This part mounts a servo motor on its machine and carries the shaft's front bearing, in coolant spray; we need 20,000 a year. Stations run rearward from the mounting face, and angles start at the side axis, with the cable side at 90°. It holds a 52 x 15 mm bearing at 3 to 18 mm, an M56 x 1 clamping ring ahead of that, a 66 x 6 mm seal from −10 mm, and a brake ring (113 outside, 62 inside, 18 long) from 5 mm, with three M4 screws on a 102 mm circle from 75°. The next casting meets it at 36 mm with a 119 mm spigot and four M5 screws on a 134 mm circle from 61°. A connector, 15.9 mm body and M3 screws 18.3 mm apart, sits at 20.5 mm. The bracket has a 110 H7 bore 6 mm deep, an 85 mm hole beyond, and four M8 screws on a 145 mm circle from 45°. The bearing brings 880 N across and 290 N along.

The bearing seat must stay tight when hot. Cast iron grows about as much as the bearing's steel; aluminium would open the 52 mm seat by some 0.04 mm over 70 °C. The outside is sand cast with 1° draft, and the seats are turned from both ends.

The bearing sits in a boss 61.8 mm across, with a 4.9 mm wall, that reaches back into the brake ring's bore. Bearing and brake so share the same length. A room of 116 mm clears the brake.

The pilot is 5 mm high for the 6 mm bore. Ahead of it a 74 mm boss takes the seal and passes the 85 mm hole. The M5 heads are sunk 5.3 mm into the mounting face, so the bracket seats flat. Lugs beside the corners give these screws metal and leave the M8 heads free; spot faces level the 7 mm flange under them. A milled pad on the cable side carries the connector.

CAD program (CadQuery, mm):

```python
"""Front housing."""

import math
import cadquery as cq

PITCH = {2.5: 0.45, 3: 0.5, 4: 0.7, 5: 0.8}  # ISO coarse threads
LEAD_IN = 0.5
DIE_DRAFT = 1
FLANGE, FLANGE_CORNERS, FLANGE_T = 130, 165, 7
MOUNT_CIRCLE, MOUNT_HOLE = 145, 9
SPOT_D, SPOT_X = 16, 5.5  # spot faces for M8 heads on ISO 7092 washers
PILOT_D, PILOT_H = 109.98, 5
BOSS_D, BOSS_H = 74, 10
FRONT_L, FRONT_AF, FRONT_BLEND = 36, 129, 3
LUG = 38.5  # from the middle of a flat to the end of its lug
LUG_CIRCLE, LUG_ANGLE = 134, 61
BOLT_HOLE, HEAD_BORE, HEAD_DEPTH = 5.5, 9, 5.3
SEAL_OD = 66
SEAL_FLOOR = -3.7
RETAINER_D = 56
RELIEF_X, RELIEF_W, RELIEF_D = 1.5, 2, 56.4
FRONT_BEARING, FRONT_BEARING_X = (25, 52, 15, 33.6), 3  # 6205: bore, outside, width, inner ring
FRONT_SHOULDER_D = 44
BRAKE_ROOM_D, BRAKE_X, NEST_D, NEST_X = 116, 5, 61.8, 21  # the brake nests round the bearing's boss
SPIGOT_D = 119
RECESS_L = 3
BRAKE_PAD, BRAKE_PAD_TOP, BRAKE_PAD_HOLE, BRAKE_PLUG_X = 26, 68.5, 16.5, 20.5
PAD_CORNER, PAD_BLEND, EDGE_BREAK = 2, 2, 0.4
BRAKE_CIRCLE = 102
FIXING_ANGLE = 75
FIXING_THREAD = 6.6
M3_THREAD = 7
BRAKE_PLUG = (25.4, 2.5, 18.3, 15.9, 15, 15.9, 5)  # MIL-DTL-5015 size 10SL-4, thread 5/8-24 UNEF


def tan(angle):
    return math.tan(math.radians(angle))


def half_section(*points):
    """A half section through (radius, z), revolved about z."""
    return cq.Workplane("XZ").polyline(points).close().revolve(360, (0, 0, 0), (0, 1, 0))


def lugged(across, lug, corner):
    """The octagon with each main flat run on into a lug, all to the same hand."""
    flat = across / 2
    quarter = [(flat, flat * tan(22.5)), (lug, flat * math.sqrt(2) - lug), (lug, flat)]
    points = []
    for _ in range(4):
        points += quarter
        quarter = [(-y, x) for x, y in quarter]
    return cq.Sketch().polygon(points + points[:1]).vertices().fillet(corner)


def drill_depth(size, thread):
    return thread + 2 * PITCH[size]


def blind_hole(d, depth, drill, deep):
    """A hole that runs from z = 0 toward -z, finished to d for depth, and drilled a little deeper."""
    return half_section((0, 0), (d / 2, 0), (d / 2, -depth), (drill / 2, -depth), (drill / 2, -deep), (0, -deep - drill / 2 * tan(20)))


def tapped(size, thread):
    return blind_hole(size, thread, size - PITCH[size], drill_depth(size, thread))


def facing_up(height, z):
    return cq.Plane((0, height, z), (1, 0, 0), (0, 1, 0))


FRONT_SEAT_END = FRONT_BEARING_X + FRONT_BEARING[2]
FRONT_NOSE = [(BOSS_D / 2 - 1, -BOSS_H), (BOSS_D / 2, 1 - BOSS_H), (BOSS_D / 2, -PILOT_H), (PILOT_D / 2 - LEAD_IN, -PILOT_H),
              (PILOT_D / 2, LEAD_IN - PILOT_H), (PILOT_D / 2, 0)]
FRONT_BORE = [(SEAL_OD / 2 + 0.3, -BOSS_H), (SEAL_OD / 2, 0.8 - BOSS_H), (SEAL_OD / 2, SEAL_FLOOR), (RETAINER_D / 2, SEAL_FLOOR),
              (RETAINER_D / 2, RELIEF_X), (RELIEF_D / 2, RELIEF_X), (RELIEF_D / 2, RELIEF_X + RELIEF_W),
              (FRONT_BEARING[1] / 2 + LEAD_IN, RELIEF_X + RELIEF_W), (FRONT_BEARING[1] / 2, RELIEF_X + RELIEF_W + LEAD_IN),
              (FRONT_BEARING[1] / 2, FRONT_SEAT_END), (FRONT_SHOULDER_D / 2, FRONT_SEAT_END), (FRONT_SHOULDER_D / 2, NEST_X)]


def front_form():
    """The cast outside of the front housing: flange and lugged body."""
    body = (
        cq.Workplane("XY")
        .workplane(offset=FLANGE_T)
        .placeSketch(lugged(FRONT_AF, LUG + 0.5, 3.5))
        .extrude(FRONT_L - FLANGE_T, taper=DIE_DRAFT)
    )
    flange = (
        cq.Sketch()
        .rect(FLANGE, FLANGE)
        .circle(FLANGE_CORNERS / 2, mode="i")
        .vertices()
        .fillet(4)
    )
    reach = FLANGE_CORNERS / 2 - 1
    return (
        cq.Workplane("XY")
        .box(FLANGE_CORNERS, FLANGE_CORNERS, FLANGE_T, centered=(True, True, False))
        .union(body)
        .edges(cq.selectors.BoxSelector((-reach, -reach, FLANGE_T - 0.1), (reach, reach, FLANGE_T + 0.1)))
        .fillet(FRONT_BLEND)
        .intersect(cq.Workplane("XY").placeSketch(flange).extrude(FRONT_L + 1, taper=DIE_DRAFT))
    )


def brake_pad():
    """The brake connector's pad, with the cast blend at its foot. It runs on toward the flange, where it is milled off."""
    foot, run, skirt = FRONT_AF / 2 - (FRONT_L - FLANGE_T) * tan(DIE_DRAFT), 2 * PAD_CORNER, PAD_BLEND + 0.2
    middle = BRAKE_PLUG_X - run / 2
    base = (
        cq.Workplane(facing_up(foot, middle))
        .rect(BRAKE_PAD + 2 * skirt, BRAKE_PAD + run + 2 * skirt)
        .extrude(-1)
        .edges("|Y")
        .fillet(PAD_CORNER + skirt)
    )
    pad = (
        cq.Workplane(facing_up(foot, middle))
        .rect(BRAKE_PAD, BRAKE_PAD + run)
        .extrude(BRAKE_PAD_TOP - foot)
        .edges("|Y")
        .fillet(PAD_CORNER)
    )
    x, z = BRAKE_PAD / 2 + 0.1, (BRAKE_PAD + run) / 2 + 0.1
    milled = (
        cq.Workplane("XY")
        .workplane(offset=BRAKE_PLUG_X - BRAKE_PAD / 2)
        .rect(FLANGE_CORNERS, FLANGE_CORNERS)
        .extrude(-FRONT_L)
    )
    return (
        base.union(pad)
        .edges(cq.selectors.BoxSelector((-x, foot - 0.1, middle - z), (x, foot + 0.1, middle + z)))
        .fillet(PAD_BLEND)
        .cut(milled)
    )


def placed(tool, points):
    """The tool at each of the points of a workplane."""
    return points.eachpoint(lambda loc: tool.val().moved(loc), True)


housing = front_form().faces("<Z or >Z").edges().chamfer(EDGE_BREAK)
housing = housing.union(half_section((0, -BOSS_H), *FRONT_NOSE, (0, 0)))
housing = housing.union(brake_pad())
housing = housing.cut(
    half_section((0, -BOSS_H), *FRONT_BORE, (NEST_D / 2 - LEAD_IN, NEST_X), (NEST_D / 2, NEST_X - LEAD_IN), (NEST_D / 2, BRAKE_X),
                 (BRAKE_ROOM_D / 2, BRAKE_X), (BRAKE_ROOM_D / 2, FRONT_L - RECESS_L), (SPIGOT_D / 2, FRONT_L - RECESS_L),
                 (SPIGOT_D / 2, FRONT_L - LEAD_IN), (SPIGOT_D / 2 + LEAD_IN, FRONT_L), (0, FRONT_L))
)

mount_hole = half_section((0, 0), (MOUNT_HOLE / 2 + LEAD_IN, 0), (MOUNT_HOLE / 2, LEAD_IN), (MOUNT_HOLE / 2, SPOT_X),
                          (SPOT_D / 2, SPOT_X), (SPOT_D / 2, SPOT_X + FRONT_L), (0, SPOT_X + FRONT_L))
housing = housing.cut(placed(mount_hole, cq.Workplane("XY").polarArray(MOUNT_CIRCLE / 2, 45, 360, 4)))

bolt_hole = half_section((0, 0), (HEAD_BORE / 2 + LEAD_IN, 0), (HEAD_BORE / 2, LEAD_IN), (HEAD_BORE / 2, HEAD_DEPTH),
                         (BOLT_HOLE / 2, HEAD_DEPTH), (BOLT_HOLE / 2, FRONT_L + 1), (0, FRONT_L + 1))
housing = housing.cut(placed(bolt_hole, cq.Workplane("XY").polarArray(LUG_CIRCLE / 2, LUG_ANGLE, 360, 4)))

housing = housing.cut(
    placed(tapped(4, FIXING_THREAD),
           cq.Workplane("XY").workplane(offset=BRAKE_X).polarArray(BRAKE_CIRCLE / 2, FIXING_ANGLE, 360, 3))
)

pad_top = facing_up(BRAKE_PAD_TOP, BRAKE_PLUG_X)
housing = housing.cut(cq.Workplane(pad_top).circle(BRAKE_PAD_HOLE / 2).extrude(-14))
housing = housing.cut(
    placed(tapped(3, M3_THREAD), cq.Workplane(pad_top).rarray(BRAKE_PLUG[2], BRAKE_PLUG[2], 2, 2))
)

result = housing
```
